- Keeps a rod end on its pin, above an open packing line where nothing may fall.
- The rod end's ball is 15.88 mm in diameter and 12 mm wide, with an 8 mm bore. Its housing is 9 mm wide, with an opening of about 13 mm, and must tilt a little.
- The pin is stainless. It ends 0.5 mm inside the ball's outer face and has an M5 thread, 10.5 mm deep.
- The ball must be clamped against the pin's collar; the housing must stay free.
- Rod force: 300 N, across the pin.
- Nothing may stand more than 10 mm beyond the ball.
- 240 a year.

Two diameters do the two jobs. An 11 mm nose covers the ball's flat, which is √(15.88² - 12²) = 10.4 mm across, and clamps the ball. One millimetre further out the cap widens to 18 mm. That is larger than the housing's 13 mm opening, so the rod cannot come off even if the ball's liner wears out. The housing's face lies 1.5 mm inside the ball's face, which leaves 2.5 mm to the wide part for tilting.

The cap is 8 mm thick. A counterbore 5 mm deep takes the M5 head flush, with 3 mm of metal under it. A 12 mm screw then has about 8.5 mm of thread in the pin. It must go in with medium thread lock: the rod never rests, and a screw that worked loose would drop onto the line with the cap and free the rod. The thread lock also keeps the stainless threads from galling.

It is turned from 303 stainless bar to match the pin, and needs no coating that could flake onto the line.

CAD program (CadQuery, mm):

```python
"""Pin cap. Its nose bears on a rod end's ball; the screw's head lies flush."""

import cadquery as cq

CLEARANCE = {5: 5.5, 6: 6.6, 8: 9}
COUNTERBORE = {5: (9.5, 6), 6: (11, 6.5), 8: (15, 9)}  # diameter, depth
PIN_CAP, PIN_CAP_T, PIN_CAP_NOSE, PIN_CAP_SUNK = 18, 8, 11, 5


def turned(*profile):
    """A body of revolution about z, from the corners (diameter, z) of its section."""
    return (
        cq.Workplane("XZ")
        .polyline([(d / 2, z) for d, z in profile])
        .close()
        .revolve(360, (0, 0), (0, 1))
    )


cap = (
    turned((0, 0), (PIN_CAP_NOSE, 0), (PIN_CAP, 1), (PIN_CAP, PIN_CAP_T - 0.5), (PIN_CAP - 1, PIN_CAP_T), (0, PIN_CAP_T))
    .faces(">Z")
    .workplane()
    .cboreHole(CLEARANCE[5], COUNTERBORE[5][0], PIN_CAP_SUNK)
)

result = cap
```
